- One sheet of a two-phase stepper's stator. Twenty sheets make a stack 10 mm high; 18 are of this kind, so 1.8 million a year.
- Inside it turns a rotor of 22 mm with 50 teeth; air gap 0.07 mm a side.
- Outside, the stack presses into caps bored 34 mm, 0.02 mm tight.
- Two clamp screws in 2.2 mm sleeves pass through at x = ±13.5 mm from the centre.
- Eight coils, each 2.3 mm in the radial direction and 1.3 mm thick, on a 0.2 mm liner. A needle winds them from the bore with 0.25 mm wire.
- The stack must hold together before it is wound, and the strip's uneven thickness must not tilt it.

At 1.8 million a year the sheet comes from a progressive die, in 0.5 mm M400-50A.

Eight poles stand at 22.5° and every 45° from there, which puts a slot on each screw. The pole pitch of 45° is 6.25 rotor teeth, so neighbouring poles are a quarter pitch apart, as two phases need. Each pole has six teeth at 7.05° on a neck 3.6 mm wide. The slot's mouth is 1.3 mm at the bore and lets the needle's wire in.

The outside is 34.02 mm and the bore 22.14 mm, both as ground: punched edges hold neither the 0.02 mm press nor the 0.07 mm gap, so the die leaves stock on both and the locked stack is ground there in one holding. Four half-sheared pegs, 0.82 mm across and 0.25 high, press into 0.8 mm recesses and lock each sheet to the next. They repeat every 90°, as do the poles and the four rim notches, so each sheet can go on a quarter turn further and thickness errors cancel. A single small mark on the rim shows that the turn was made.

The part in build123d (millimetres):

```python
"""Stator lamination."""

import math
from build123d import *

REGISTER_D = 34
REGISTER_PRESS = 0.02
SHEET = 0.5
NOTCH_W, NOTCH_H, NOTCH_R = 3.3, 1, 0.7
MARK_W, MARK_H = 1.1, 0.3
POLES, POLE_TEETH, POLE_TOOTH_PITCH, POLE_TOOTH_SHARE = 8, 6, 7.05, 0.42
NECK_W, SHOE_X, SHOE_TIP_R, YOKE_X, SLOT_BACK, SLOT_R = 3.6, 12.3, 12, 15, 15.1, 0.25
POLE_GAP_H, POLE_GAP_R = 0.5, 0.3
STATOR_PEG_D, STATOR_PEG_R, PEG_H, PEG_PRESS = 0.8, 15.2, 0.25, 0.02  # interlocks
ROTOR_D = 22
AIR_GAP = 0.07
POLE_ANGLE = 360 / POLES
POLE_ANGLES = [POLE_ANGLE * (k + 0.5) for k in range(POLES)]
BORE_D = ROTOR_D + 2 * AIR_GAP
STACK_D = REGISTER_D + REGISTER_PRESS
ON_BASE = (Align.CENTER, Align.CENTER, Align.MIN)


def polar(r, degrees):
    return r * math.cos(math.radians(degrees)), r * math.sin(math.radians(degrees))


def turned(point, degrees):
    c, s = polar(1, degrees)
    return point[0] * c - point[1] * s, point[0] * s + point[1] * c


def slot_corners(inset=0):
    """The corners of the slot that lies on +x, from one shoe tip round to the other; inset: inside a liner that thick."""
    half, shoe = POLE_ANGLE / 2, POLE_TOOTH_PITCH * (POLE_TEETH - 1 + POLE_TOOTH_SHARE) / 2
    tip, neck = polar(SHOE_TIP_R, shoe), NECK_W / 2 + inset
    slope = (SHOE_X - tip[0]) / (tip[1] - NECK_W / 2)
    lift, (c, s) = inset * math.hypot(1, slope), polar(1, half)
    shoe_back = lambda y: (SHOE_X + lift - (y - NECK_W / 2) * slope, y)
    yoke = YOKE_X - inset
    side = [turned(p, -half) for p in (shoe_back(tip[1]), shoe_back(neck), (yoke, neck), (yoke, (SLOT_BACK - inset - yoke * c) / s))]
    return side + [(x, -y) for x, y in side[::-1]]


def slot_outline():
    """The slot with its mouth, which runs out into the bore."""
    corners = slot_corners()
    x, y = corners[0]
    inward = (BORE_D / 2 - 1) / SHOE_TIP_R
    return [(x * inward, y * inward), *corners, (x * inward, -y * inward)]


def gap_corners(r, width, depth, root_r, over):
    """The vee between two teeth on the circle r, run on by over past its mouth; root_r rounds it. depth is positive outward."""
    way, mouth = math.copysign(1, depth), math.sqrt(r * r - width * width / 4)
    centre = abs(r + depth - mouth) - root_r
    flank = math.atan2(width / 2, centre) - math.asin(root_r / math.hypot(width / 2, centre))
    half = width / 2 + over * math.tan(flank)
    return [(mouth - way * over, -half), (mouth + way * width / 2 / math.tan(flank), 0), (mouth - way * over, half)]


def tooth_gap(r, width, depth, root_r):
    with BuildSketch(mode=Mode.PRIVATE) as gap:
        Polygon(*gap_corners(r, width, depth, root_r, 0.2)[:: 1 if depth > 0 else -1], align=None)
        fillet(gap.vertices().sort_by(Axis.Y)[1], root_r)
    return gap.sketch


POLE_GAP_W = BORE_D / 2 * math.radians(POLE_TOOTH_PITCH) * (1 - POLE_TOOTH_SHARE)
POLE_GAP_ANGLES = [a + POLE_TOOTH_PITCH * (k + 1 - POLE_TEETH / 2) for a in POLE_ANGLES for k in range(POLE_TEETH - 1)]
NOTCH_ANGLES, MARK_ANGLE = POLE_ANGLES[0::2], POLE_ANGLES[-1]
STATOR_PEGS = [polar(STATOR_PEG_R, a) for a in POLE_ANGLES[1::2]]


def lamination(outline, pegs, peg_d, end):
    """A sheet with half-sheared interlocks; the end sheet of a stack has holes in their place."""
    # The die's opening is PEG_PRESS wider than its punch, so each peg is that much wider than the recess it enters
    with BuildPart() as sheet:
        extrude(outline, SHEET)
        with Locations(*pegs):
            Cylinder(peg_d / 2, SHEET if end else PEG_H, align=ON_BASE, mode=Mode.SUBTRACT)
        if not end:
            with Locations(*[(x, y, SHEET) for x, y in pegs]):
                Cylinder((peg_d + PEG_PRESS) / 2, PEG_H, align=ON_BASE)
    return sheet.part


end = False

with BuildSketch(mode=Mode.PRIVATE) as slot:
    Polygon(*slot_outline(), align=None)
    fillet([v for v in slot.vertices() if math.hypot(v.X, v.Y) > SHOE_X], SLOT_R)
gap = tooth_gap(BORE_D / 2, POLE_GAP_W, POLE_GAP_H, POLE_GAP_R)
with BuildSketch() as outline:
    Circle(STACK_D / 2)
    Circle(BORE_D / 2, mode=Mode.SUBTRACT)
    with PolarLocations(0, POLES):
        add(slot.sketch, mode=Mode.SUBTRACT)
    with Locations(*[Rot(0, 0, a) for a in POLE_GAP_ANGLES]):
        add(gap, mode=Mode.SUBTRACT)
    with PolarLocations(STACK_D / 2, len(NOTCH_ANGLES), NOTCH_ANGLES[0]):
        RectangleRounded(2 * NOTCH_H, NOTCH_W, NOTCH_R, mode=Mode.SUBTRACT)
    with PolarLocations(STACK_D / 2, 1, MARK_ANGLE):
        RectangleRounded(2 * MARK_H, MARK_W, SLOT_R, mode=Mode.SUBTRACT)

result = lamination(outline.sketch, STATOR_PEGS, STATOR_PEG_D, end)
```
